Needed: a stopper for the inboard end of a drone's rear arm tube, 800 a year at two per aircraft.

The tube's bore is 31.9 mm, and its sawn end is a plain square cut. Two things leave through it. One is a braided power loom of 9.5 mm, on the tube's axis. The other is a sleeved antenna lead of 3.5 mm, which runs 10.5 mm above the axis. Their plugs are fitted after they have been threaded through.

The stopper must hold both clear of the cut edge, grip the loom so that folding the arm draws on the slack stored inside the tube and not on the leads in the body, and keep out any spray that gets into the arm. It is pushed in by hand and has to survive vibration with no other fixing.

A flat disc does this job, so I cut it from 6 mm EPDM sheet on a steel-rule die. It needs no mould, and the sheet's thickness gives enough edge to grip the bore without tipping.

The disc is 33.0 mm across, 3.5% over the bore. Pushing it in squeezes it by about 1.1 mm on the diameter. That holds it by friction and also closes the rubber on the leads.

The holes are cut at the leads' own sizes, 9.5 mm in the middle and 3.5 mm at 10.5 mm from it. About 4 mm of rubber remains between the two holes, and a little more between the small one and the rim, so neither web is a thin strip that would tear during fitting.

The model, in FreeCAD:

```python
"""Rear root bung. z runs into the tube from its sawn end; -x is up."""

import FreeCAD as App
import Part
from FreeCAD import Vector

X = Vector(1, 0, 0)
Z = Vector(0, 0, 1)
ORIGIN = Vector()
ARM_D = 34.925
ARM_WALL = 1.5
BUNG_T, LOOM_D, ANTENNA_LEAD_D, ANTENNA_LEAD_Z = 6, 9.5, 3.5, 10.5
RUBBER_GRIP = 0.035  # interference of seals, sleeves and plugs, as a share of the diameter


def rod(at, along, d, length):
    return Part.makeCylinder(d / 2, length, at, along)


def pierce(piece, places, d):
    """Upright holes right through the piece."""
    box = piece.BoundBox
    for p in places:
        start = Vector(p.x, p.y, box.ZMin - 1)
        piece = piece.cut(Part.makeCylinder(d / 2, box.ZLength + 2, start, Z))
    return piece


wall = ARM_WALL
antenna = True

part = rod(ORIGIN, Z, (ARM_D - 2 * wall) * (1 + RUBBER_GRIP), BUNG_T)
part = pierce(part, [ORIGIN], LOOM_D)
if antenna:
    part = pierce(part, [X * -ANTENNA_LEAD_Z], ANTENNA_LEAD_D)

result = part
Part.show(result)
```
